We need the scrubbing surface for one half of a pool robot's brush. The owner must be able to change it by hand, with the brush still in the machine.

It sits on a drum between two flanges 130.5 mm apart. The drum is 51.9 mm thick at the flanges and 50.5 mm in the middle. A slot 6.6 mm wide runs along it, starting 13.5 mm from each flange; inside the slot the drum's wall ends at 23 to 24 mm radius. Three keys, 4 mm wide, rise to 27.5 mm radius at 60°, 180° and 300° from the slot, from each flange 45 mm inward.

The axis runs 45.2 mm above the floor, and the housing leaves 52 mm of radius. The brush turns at 115 rpm in both directions with up to 0.3 N·m, on tiles, concrete and liner, in chlorinated or salt water. 40,000 a year.

To change it in place, it can't be a closed sleeve. I make it a mat, slit along its length, that wraps round the drum. Both edges turn inward through the slot and hook behind the drum's wall with 1.2 mm barbs, so they button in and pull out by hand.

Twenty-two fins do the scrubbing. They reach 49 mm radius, 3.8 mm below the floor line, so each bends and wipes as it comes round, and they clear the housing by 3 mm. They are 2.4 mm thick at the root and 1.4 mm at the tip, so the tips give most. Two fins are left out at the slit, to make room for the edges.

Grooves inside fit over the keys. At 0.3 N·m the keys carry about 0.3/0.026 = 12 N, so the mat can't creep round.

EPDM resists chlorine and stays soft. It is pressed in its round shape and parted at the narrow middle of the bore.

The model, in CadQuery:

```python
"""Brush skin. Its axis is z; the flanges' faces lie at z = 5 and z = 135.5, and the slit faces -x."""

import math
import cadquery as cq

DRAFT = 0.6
BRUSH_R = 49
BRUSH_IN = 3
BRUSH_OUT = 135.5
FINS, FIN_ROOT, FIN_TIP, FIN_BEVEL = 24, 2.4, 1.4, 9
LAP_KEY = 180
LAP_W, LAP_T, LAP_GAP, LAP_NOTCH = 14, 1.4, 1.2, 14
LIP_SLOT = 6.6
LIP_BARB = 1.2
CORE_R = 26
SKIN_T = 3.5
CORE_FLANGE_T = 2
CORE_KEYS = 3


def lean(height, angle=DRAFT):
    return abs(height) * math.tan(math.radians(angle))


def brush_keys(width, height, z0, z1):
    x0, x1 = CORE_R - 1.5, CORE_R + height
    return (
        cq.Workplane("XY", origin=(0, 0, z0))
        .polarArray((x0 + x1) / 2, 0, 360, CORE_KEYS)
        .rect(x1 - x0, width)
        .extrude(z1 - z0, taper=DRAFT)
    )


start, end = BRUSH_IN + CORE_FLANGE_T, BRUSH_OUT
middle, root, half, under_wall = (start + end) / 2, CORE_R + SKIN_T, LIP_SLOT / 2 - 0.1, CORE_R - 3.2
waist = CORE_R - lean(middle - start)

side_view = (
    cq.Workplane("XZ")
    .polyline([(root - 1, start), (root + 3, start), (BRUSH_R, start + 3), (BRUSH_R, end - FIN_BEVEL), (root + 3, end), (root - 1, end)])
    .close()
    .extrude(3, both=True)
    .edges("|Y").edges(">X").edges("<Z").fillet(2)
    .edges("|Y").edges(">X").edges(">Z").fillet(3)
)
fin = (
    cq.Workplane("XY", origin=(0, 0, start))
    .polyline([(root - 1, -FIN_ROOT / 2), (BRUSH_R - 0.02, -FIN_TIP / 2), (BRUSH_R - 0.02, FIN_TIP / 2), (root - 1, FIN_ROOT / 2)])
    .close()
    .extrude(end - start)
    .intersect(side_view)
)

skin = (
    cq.Workplane("XZ")
    .polyline([(CORE_R, start), (root, start), (root, end), (CORE_R, end), (waist, middle)])
    .close()
    .revolve(360, (0, 0, 0), (0, 1, 0))
)
for k in range(1, FINS - 1):
    skin = skin.union(fin.rotate((0, 0, 0), (0, 0, 1), LAP_KEY + (k + 0.5) * 360 / FINS))

# the two edges of the mat, between two missing fins
lip = [(root + LAP_T, LAP_W / 2), (root - 2, LAP_W / 2), (root - 2, half), (under_wall, half), (under_wall, half + LIP_BARB), (under_wall - 0.8, half + LIP_BARB), (under_wall - 3.2, half - 1)]
edges = (
    cq.Workplane("XY", origin=(0, 0, start + LAP_NOTCH))
    .polyline(lip + [(x, -y) for x, y in lip[::-1]])
    .close()
    .extrude(end - start - 2 * LAP_NOTCH)
    .rotate((0, 0, 0), (0, 0, 1), LAP_KEY)
)
slit = (
    cq.Workplane("XY", origin=(0, 0, start))
    .box(BRUSH_R, LAP_GAP, end - start, centered=(False, True, False))
    .rotate((0, 0, 0), (0, 0, 1), LAP_KEY)
)
keys = brush_keys(4.2, 1.6, start, middle)

result = (
    skin.union(edges)
    .cut(slit)
    .cut(keys)
    .cut(keys.mirror("XY", (0, 0, middle)))
)
```
